This gear passes a helicopter's whole drive power from an intermediate shaft to the large gear on the rotor mast.

Heights are measured from the large gear's lower face.

- Large gear: acetal, 60 teeth, module 2, pressure angle 25°, 26 mm wide. Shaft centres are 75 mm apart. The teeth run in grease, in the open.
- Shaft: tempered steel, 12 mm (ground 0.02 mm under), with a 4 mm cross hole at height 33.
- Free length on the shaft: from 11 mm below the datum to 58 mm above it. Above 40 mm, another wheel's rim passes 15.8 mm from the shaft's axis.
- Torque: 7.2 N m continuous and 12.5 N m peak, at 5,200 rpm.
- It must outlast the acetal gear, and come off the shaft for service.
- Dust and spray mist reach the teeth.
- Yearly need: 300.

The centre distance leaves 15 teeth for this gear. At a 20° pressure angle so few would be undercut, but at 25° the limit is 2 / sin² 25° = 11.2 teeth, so the roots stay whole.

I make it from pre-hardened 42CrMo4: turned, reamed and then hobbed, with no heat treatment afterwards to distort it. Steel against acetal puts the wear on the cheaper-to-cut wheel. At peak torque the tooth force is 12.5 / 0.015 = 833 N, a light load for steel teeth.

The teeth are 28 mm long, 1 mm past the large gear at each end, so a small error in height costs no contact. Below the tooth roots 6.5 mm of metal remains round the bore.

A hub 20 mm across rises to 38 mm and carries the 4 mm cross hole for a pin, clear of the teeth. The pin sees 12.5 / 0.012 = 1,040 N at each side of the shaft.

The model, in CadQuery:

```python
"""Pinion."""

import math
import cadquery as cq

MODULE = 2
PRESSURE_ANGLE = 25
PINION_TEETH = 15
GEAR_W = 26
GEAR_Z = 398
BACKLASH = 0.15
LAY_D = 12
PINION_PIN_Z = 431


def cos(angle):
    return math.cos(math.radians(angle))


def sin(angle):
    return math.sin(math.radians(angle))


def tan(angle):
    return math.tan(math.radians(angle))


def gear_face(teeth, z):
    """Involute teeth with the root fillet that a hob leaves, the first one on +X."""
    pitch, depth = MODULE * teeth / 2, 1.25 * MODULE
    base, root, tip = pitch * cos(PRESSURE_ANGLE), pitch - depth, pitch + MODULE
    half = (math.pi * MODULE / 2 - BACKLASH) / 2

    def involute(at):
        return math.tan(math.acos(base / at)) - math.acos(base / at)

    def on_flank(r):
        return r, math.degrees(half / pitch + involute(pitch) - involute(r))

    def on_fillet(roll):
        return math.hypot(root, roll), math.degrees((half + depth * tan(PRESSURE_ANGLE) + roll) / pitch - math.atan(roll / root))

    foot = [on_fillet(share * depth / tan(PRESSURE_ANGLE)) for share in (0, 0.6, 1)]
    side = foot + [on_flank(pitch), on_flank(tip)]
    # once over a tooth, from root to root
    tooth = [(r, -angle) for r, angle in side] + [(tip, 0)] + side[::-1]

    face = cq.Workplane("XY", origin=(0, 0, z))
    for k in range(teeth):
        a = 360 * k / teeth
        points = [(r * cos(a + angle), r * sin(a + angle)) for r, angle in tooth]
        face = face.lineTo(*points[0]) if k else face.moveTo(*points[0])
        for i in range(1, len(points), 2):
            face = face.threePointArc(points[i], points[i + 1])
    return face.close()


pinion = gear_face(PINION_TEETH, -1).extrude(GEAR_W + 2)
pinion = pinion.union(cq.Workplane("XY").circle(10).extrude(GEAR_W + 12))
pinion = pinion.cut(cq.Workplane("XY").circle(LAY_D / 2).extrude(40, both=True))
pinion = pinion.cut(
    cq.Workplane("YZ", origin=(0, 0, PINION_PIN_Z - GEAR_Z)).circle(4 / 2).extrude(30, both=True)
)

result = pinion
```
